Liquid bags hang over a lab machine from hooks that stand upright in clamps. Design the low one; each machine has three, so 1,200 a year.

The clamp's hole is vertical, 6.1 mm across and 32 deep. With its foot at the bottom of that hole, the hook should carry the bag's loop 140 to 170 mm up and 40 to 60 mm in front of the hole's axis. A full bag weighs 3 kg. Staff hang and lift it with one gloved hand, and it must not slip off when the clamp is slid along its pole.

One of the three instead goes 20 mm further down, into a filter clip below the clamp with the same size of hole.

It is wiped with disinfectant every day.

One bent rod does the whole job, with no joint to clean. I take 6 mm stainless steel, which fits the clamp's hole with 0.1 mm to spare for adhesive.

The stem is 170 mm long, straight enough for the clamp and for the deeper seat in the filter clip. At the top the rod turns forward through 130 degrees, runs down 34 mm and turns up again through 95 degrees. The loop slides down that slope and settles in the dip, 49 mm in front of the stem and about 155 mm above its foot. A 14 mm tip rises beyond the dip and keeps the loop from slipping off. Its end is rounded to a radius of 2 mm, because the sharp edge of a square cut can tear a glove or a bag's loop.

Both bends have a centre-line radius of 10 mm, so one bending tool serves. A 3 kg bag gives 30 × 49 = 1,470 N mm at the stem. Over the rod's 21.2 mm³ that is 69 MPa, about a third of the yield strength.

The part in CadQuery (millimetres):

```python
"""Short hook."""

import math

import cadquery as cq

HOOK_D = 6
HOOK_R = 10
HOOK_DOWN = 130
HOOK_LEG = 34
HOOK_UP = 95
HOOK_TIP = 14
HOOK_END_R = 2  # rounds the tip's end, for gloves and loops
SHORT_HOOK = 170


def chord(turn, angle):
    """The step across a bend of HOOK_R that turns by turn, heading along angle."""
    length = 2 * HOOK_R * math.sin(math.radians(turn / 2))
    return (length * math.cos(math.radians(angle)), length * math.sin(math.radians(angle)))


def hook(stem):
    leg_angle = 90 + HOOK_DOWN
    tip_angle = leg_angle - HOOK_UP
    path = (
        cq.Workplane("YZ")
        .lineTo(0, stem)
        .tangentArcPoint(chord(HOOK_DOWN, 90 + HOOK_DOWN / 2), relative=True)
        .polarLine(HOOK_LEG, leg_angle)
        .tangentArcPoint(chord(HOOK_UP, leg_angle - HOOK_UP / 2), relative=True)
        .polarLine(HOOK_TIP, tip_angle)
    )
    wire = cq.Workplane("XY").circle(HOOK_D / 2).sweep(path)
    return wire.faces("<Y").edges().fillet(HOOK_END_R)  # the tip's end is the foremost face


def make_short_hook():
    return hook(SHORT_HOOK)


result = make_short_hook()
```
